- The end of a low-shot camera arm: a fluid head hangs under it.
- Datum: the head's upright axis and the ring's underside.
- Head: Mitchell flat base, 170 mm in diameter, with a 71.8 mm register standing 20 mm up and a locating key 12.7 mm wide and 6 mm high on the side away from the arm.
- From above, a tie-down cup with a 170 mm rim clamps the head through an M12 spindle on the axis.
- Arm: two aluminium plates, 12 mm thick and 64 mm over the outside, 48 mm high. They end 85 mm from the axis, level with the datum, and are welded on.
- Load: 30 kg, with the head panning. It must not turn on its seat.
- Quantity: 40 a year.

The head is pulled up from below and the cup bears down from above, so this is a thick washer between two clamped faces. Both faces are the full 170 mm wide, to match base and cup.

It is milled from aluminium 6061-T6, which welds to the arm's plates. The height is 48 mm, the same as theirs, so the welds run the full depth. A round ring would stand 2.4 to 6.3 mm clear of the plates' ends. On that side the outline therefore runs out to a flat, 72 mm wide between rounded corners, which gives each plate 4 mm of land outside it for a fillet weld.

The bore is 72 mm, with a small lead-in, and centres the register with 0.2 mm of play. A slot in the underside, 12.8 mm wide and 6.5 mm deep, takes the key and stops the head from turning. It is cut from the bore to the rim on the far side, so a cutter can run straight out. The ring is powder coated after welding, with the fitting faces masked.

The part in FreeCAD (millimetres):

```python
"""Mitchell ring."""

import math

import FreeCAD as App
import Part
from FreeCAD import Vector

LEAD_IN = 0.5
NECK_W = 64
NECK_ARM_H = 48
MITCHELL_D, MITCHELL_BORE = 170, 72  # Mitchell flat base
MITCHELL_KEY = (12.7, 6)  # its half-inch locating key, wide and high


def polar(r, angle):
    return Vector(r * math.cos(math.radians(angle)), r * math.sin(math.radians(angle)), 0)


def seat(d, depth):
    """A flat-bottomed or through bore with a lead-in."""
    profile = Part.makePolygon([
        Vector(0, 0, 0),
        Vector(0, 0, depth),
        Vector(d / 2, 0, depth),
        Vector(d / 2, 0, LEAD_IN),
        Vector(d / 2 + LEAD_IN, 0, 0),
        Vector(0, 0, 0),
    ])
    return Part.Face(profile).revolve(Vector(0, 0, 0), Vector(0, 0, 1), 360)


def wraps(discs):
    """How a band lies on discs (x, y, r), listed counter-clockwise: centre, r, first angle and sweep."""
    normals = [math.degrees(math.atan2(y1 - y0, x1 - x0) - math.acos((r0 - r1) / math.hypot(x1 - x0, y1 - y0)))
               for (x0, y0, r0), (x1, y1, r1) in zip(discs, discs[1:] + discs[:1])]
    return [(Vector(x, y, 0), r, normals[k - 1], (normals[k] - normals[k - 1]) % 360) for k, (x, y, r) in enumerate(discs)]


def hull(*discs):
    """The face that a band takes round the discs."""
    arcs = [[centre + polar(r, first + sweep * t) for t in (0, 0.5, 1)] for centre, r, first, sweep in wraps(discs)]
    edges = []
    for arc, following in zip(arcs, arcs[1:] + arcs[:1]):
        edges.append(Part.Arc(*arc).toShape())
        edges.append(Part.LineSegment(arc[2], following[0]).toShape())
    return Part.Face(Part.Wire(edges))


part = hull(
    (0, 0, MITCHELL_D / 2),
    (4 - MITCHELL_D / 2, NECK_W / 2 + 4, 4),
    (4 - MITCHELL_D / 2, -NECK_W / 2 - 4, 4),
).extrude(Vector(0, 0, NECK_ARM_H))
part = part.cut(seat(MITCHELL_BORE, NECK_ARM_H))

slot_w = MITCHELL_KEY[0] + 0.1
part = part.cut(Part.makeBox(MITCHELL_D, slot_w, MITCHELL_KEY[1] + 0.5, Vector(0, -slot_w / 2, 0)))  # the key slot

result = part.removeSplitter()
Part.show(result)
```
